Each side of a welding robot's forearm has a belt drive that needs a lid. Both sides have the same screw holes, and one lid design should fit both.

Origin: the wrist's bend axis on the forearm's flat side face, x toward the tool. The face is 90 mm high, starts at x = −345 and ends in a 45 mm radius about the origin. M4 threads are at (39, 0), (−74, ±36), (−222, ±36) and (−329, ±36).

Under the lid, pulleys and their screws stand up to 12.2 mm high along the centreline. Motor plates 3 mm thick reach y = ±30 between x = −301 and −112, with screw heads 7.8 mm high at y = ±20. Hoses swing past outside, so stay under 20 mm high and leave nothing to snag. Hot spatter lands on it. 3,000 a year.

Spatter rules out a plastic lid, and 3,000 a year of one shape pays for a die. The cover is pressure die-cast in A380 with its holes cast in, then painted.

It follows the face: 390 × 90 mm, with a 45 mm radius in front and 18 mm at the rear corners. It is symmetrical about the centreline, so it fits either side. Height is 16 mm with a 2.5 mm wall, which leaves 13.5 mm inside and 1.3 mm over the tallest pulley screw.

The sides lean 10°, which frees the casting from the die, and the outer edge is rounded 8 mm so that hoses slide over it. Seven solid posts carry the screws. Their seats are 10 mm up, and the front one 6 mm, in pockets open to the outside, so an M4 head ends 2 mm or more below the crown. The posts narrow toward the forearm and pass the motor plates by about 0.5 mm.

The front screw sits only 6 mm from the lid's end. On a 10 mm seat its head would stand about 1 mm out of the rounded edge, where a hose can catch. That one seat is therefore 6 mm up, its floor as wide as the others, and takes an M4 × 12 screw where they take an M4 × 16; the head lies 0.7 mm inside the edge.

The model, in FreeCAD:

```python
"""Forearm cover."""

import math
import FreeCAD as App
import Part
from FreeCAD import Vector

X, Y, Z = Vector(1, 0, 0), Vector(0, 1, 0), Vector(0, 0, 1)
METRIC = {4: 4.5}  # thread: through hole


def box(u0, u1, v0, v1, radius=0):
    return [(u0, v0, radius), (u1, v0, radius), (u1, v1, radius), (u0, v1, radius)]


DRAFT = 1.5
FORE_COVER, FORE_COVER_H, FORE_COVER_WALL = [(-345, -45, 18), (45, -45, 45), (45, 45, 45), (-345, 45, 18)], 16, 2.5
# The seats of the screws' heads; the clamped thickness reaches from there down to z = 0
TUBE_COVER_SCREWS = [Vector(u, v, 10) for u, v, _ in box(-329, -222, -36, 36)]
FRONT_COVER_SCREW = [Vector(39, 0, 6)]  # seated lower, so that its head stays inside the rounded edge
CHEEK_COVER_SCREWS = [Vector(-74, -36, 10), Vector(-74, 36, 10)]
FORE_COVER_SCREWS = TUBE_COVER_SCREWS + CHEEK_COVER_SCREWS


def directions(points):
    """Each corner of a rectangle with its radius and the ways to the corners before and after it."""
    out = []
    for before, here, after in zip([points[-1], *points], points, [*points[1:], points[0]]):
        at = Vector(here[0], here[1], 0)
        a = (Vector(before[0], before[1], 0) - at).normalize()
        b = (Vector(after[0], after[1], 0) - at).normalize()
        out.append((at, here[2], a, b))
    return out


def corners(points):
    """Each corner (u, v, radius) as the place where its round starts, its middle and its end."""
    return [(at + a * radius, at + (a + b) * (radius * (1 - math.sqrt(0.5))), at + b * radius)
            for at, radius, a, b in directions(points)]


def sketch(points, z=0):
    """A wire with straight sides and rounded corners."""
    turns, edges = corners(points), []
    lift = Z * z
    for (start, middle, end), (following, _, _) in zip(turns, [*turns[1:], turns[0]]):
        edges.append(Part.Arc(start + lift, middle + lift, end + lift).toShape())
        if (following - end).Length > 1e-6:
            edges.append(Part.LineSegment(end + lift, following + lift).toShape())
    return Part.Wire(edges)


def grown(points, by):
    """The outline moved outward on every side."""
    out = []
    for at, radius, a, b in directions(points):
        at = at - (a + b) * by
        out.append((at.x, at.y, radius + by))
    return out


def slope(length, angle=DRAFT):
    return abs(length) * math.tan(math.radians(angle))


def drafted(points, length, draft=DRAFT, edge=0):
    """A prism that narrows away from its plane, its far edge rounded."""
    far = grown(points, -slope(length, draft))
    solid = Part.makeLoft([sketch(points), sketch(far, length)], True, True)
    if edge:
        solid = solid.makeFillet(edge, [e for e in solid.Edges if abs(e.CenterOfMass.z - length) < 0.01])
    return solid


def pocket(points, at, length, draft):
    """A drafted prism whose u axis points to the nearest side of the cover."""
    outward = X if at.x > 0 else Y * math.copysign(1, at.y)
    solid = drafted(points, length, draft)
    solid.Placement = App.Placement(at, App.Rotation(X, outward))
    return solid


def cored_hole(p):
    """A screw's through hole in a die casting, with the draft of its pin."""
    r = METRIC[4] / 2
    return Part.makeCone(r, r + slope(p.z), p.z, Vector(p.x, p.y, 0))


screws = FORE_COVER_SCREWS + FRONT_COVER_SCREW

cover = drafted(FORE_COVER, FORE_COVER_H, 10, edge=8)
cavity = drafted(grown(FORE_COVER, -FORE_COVER_WALL), FORE_COVER_H - FORE_COVER_WALL, 10, edge=5.5)
for p in screws:
    cavity = cavity.cut(pocket(box(-6.4, 16, -6.4, 6.4, 6), Vector(p.x, p.y, FORE_COVER_H), -FORE_COVER_H, 4))
cover = cover.cut(cavity)

for p in screws:
    deep = FORE_COVER_H + 1 - p.z
    half = 4.4 + slope(deep - 7, 3)  # a deeper pocket is wider at its mouth, and as wide at its floor
    cover = cover.cut(pocket(box(-half, 16, -half, half, half - 0.2), p + Z * deep, -deep, 3))
for p in screws:
    cover = cover.cut(cored_hole(p))

result = cover.removeSplitter()
Part.show(result)
```
